A gearshift robot hangs under a beam from one hand-tightened M10 stud. The same spot is the centre about which its drive unit is turned by hand. This part takes the stud and forms that pivot.

Heights are from the face where the two plates meet.
- Upper plate: 7 mm thick here, with an 18 mm bore; the beam lies on top of it, so nothing may stand above 7 mm.
- Lower plate: 11 mm thick, with a 26 mm bore that turns about this part by 12 degrees during setting.
- The M10 stud comes from above and ends 3.5 mm below the face.
- Stud pull: 2.5 kN, tightened and loosened at each new vehicle.
- The part must stay in the upper plate when the stud is out.
- 30 a year.

The part is a flanged nut, turned from 303 stainless, because the stud is worked often and would wear a thread in aluminium.

The neck is 18.045 mm across, a press fit in the 18 mm bore, so it stays put when the stud is out. It is 6.5 mm high and stops 0.5 mm below the beam. The stud's pull draws the head up against the upper plate, so the press fit carries none of it.

The head is 25.94 mm across, which leaves 0.06 mm on diameter to turn in the lower plate. At 10 mm high it stays 1 mm inside that plate. The M10 thread runs right through. The stud engages from 6.5 mm above the face to 3.5 mm below it: 10 mm, or one diameter. Both outer ends have 0.5 mm chamfers to start them in their bores.

The model, in FreeCAD:

```python
"""Pivot nut. Takes the centre knob's stud; its head is the pivot that the drive unit yaws on"""

import FreeCAD as App
import Part
from FreeCAD import Vector

LEAD_IN = 0.5
SLIP = 0.03
PIVOT_D, PIVOT_H, PIVOT_NECK_D, PIVOT_NECK_H, PIVOT_PRESS = 26, 10, 18, 6.5, 0.045


def disc(d, z0, z1):
    return Part.makeCylinder(d / 2, z1 - z0, Vector(0, 0, z0))


nut = disc(PIVOT_D - 2 * SLIP, -PIVOT_H, 0)
nut = nut.fuse(disc(PIVOT_NECK_D + PIVOT_PRESS, 0, PIVOT_NECK_H)).removeSplitter()
rims = [e for e in nut.Edges
        if abs(e.CenterOfMass.z + PIVOT_H) < 1e-4 or abs(e.CenterOfMass.z - PIVOT_NECK_H) < 1e-4]
nut = nut.makeChamfer(LEAD_IN, rims)
nut = nut.cut(disc(10, -PIVOT_H, PIVOT_NECK_H))

result = nut
Part.show(result)
```
